The head of a humanoid stands on a flat neck post, and this part fixes the post to the torso's top plate.

Heights count from that plate, with the neck's centre as origin and the front toward -y. The plate has M4 threads at x = ±28, y = ±13. The post is 29 mm wide and 12 thick, fills y = -12 to 0 and starts 9 mm up. Its M3 screws come from the front at x = ±8, 18 and 29 mm up, and need threads behind it. From 27 mm up the head's shell surrounds the neck, with an opening 29.8 mm wide that reaches back to y = 12.4. Lifting eyes need the plate free beyond x = ±65.

People grab the head and the robot falls on it: take 300 N in any level direction, 126 mm up. We make 100 robots a year, with one of these in each.

The load wants a wide base, and the head's opening wants a narrow neck. I mill both as one piece of 6061, so there is no joint at the corner where bending is greatest.

The base is 73 × 44 mm and 9 mm thick, well inside the lifting eyes. Its M4 heads are sunk, on 4.5 mm of metal, so the top stays flat for the post to stand on.

The tongue behind the post is 29 mm wide and 12 thick, which just passes the shell's opening. It ends 34 mm up, 5 mm above the upper screws, and has four M3 threads right through.

Pushed from the front, the tongue is weakest at the lower pair of holes, where 23 mm of width is left. The moment there is 300 × 0.108 = 32 N m, which gives about 59 MPa, far below what 6061-T6 bears. At its foot, over the full width, it is about 50 MPa.

CAD program (build123d, mm):

```python
"""Neck foot. Here z counts from the robot's waist flange, so the top plate's upper face lies at z = 325."""

from functools import cache
from build123d import *

CLEAR = {2: 2.2, 2.5: 2.8, 3: 3.4, 4: 4.5, 5: 5.5, 6: 6.6}  # clearance holes
SINK = {2: 4.2, 2.5: 5.2, 3: 6.2, 4: 7.5, 5: 9.5}  # counterbores for ISO 4762 heads
TORSO_TOP = 325
NECK_FOOT = (73, 44, 9)
NECK_W = 29
NECK_T = 12
NECK_SCREWS = ((-8, 343), (8, 343), (-8, 354), (8, 354))
NECK_FOOT_SCREWS = ((-28, -13), (28, -13), (-28, 13), (28, 13))
Y = Vector(0, 1, 0)
Z = Vector(0, 0, 1)
FAR = 400  # deep enough to pass through any piece


def level(z):
    return Plane.XY.offset(z)


def outline(plane, *points):
    """A polygon; a third number rounds that corner."""
    with BuildSketch(plane) as sketch:
        Polygon(*[p[:2] for p in points], align=None)
        for p in points:
            if len(p) > 2:
                fillet(sketch.vertices().sort_by_distance((p[0], p[1], 0))[0], p[2])
    return sketch.sketch


def panel(plane, u0, u1, v0, v1, r=0):
    return outline(plane, *[(u, v, r) if r else (u, v) for u, v in ((u0, v0), (u1, v0), (u1, v1), (u0, v1))])


def pegs(points, way, d, length, mode=Mode.ADD):
    add([Solid.make_cylinder(d / 2, length, Plane(Vector(p), z_dir=way)) for p in points], mode=mode)


def drill(points, way, d, depth=FAR):
    pegs(points, way, d, depth, Mode.SUBTRACT)


def screw_holes(seats, way, m, grip, sink=FAR, d=None):
    """Clearance holes under the heads' seats, counterbores over them; way points to the heads."""
    drill(seats, -way, CLEAR[m], grip)
    if sink:
        drill(seats, way, d or SINK[m], sink)


@cache
def make_neck_foot():
    wide, deep, high = NECK_FOOT
    with BuildPart() as part:
        extrude(panel(level(TORSO_TOP), -wide / 2, wide / 2, -deep / 2, deep / 2, 4), high)
        extrude(panel(level(TORSO_TOP + high), -NECK_W / 2, NECK_W / 2, 0, NECK_T), NECK_SCREWS[-1][1] + 5 - TORSO_TOP - high)
        screw_holes([(x, y, TORSO_TOP + 4.5) for x, y in NECK_FOOT_SCREWS], Z, 4, 5)
        drill([(x, 0, z) for x, z in NECK_SCREWS], Y, 3)
    return part.part


result = make_neck_foot()
```
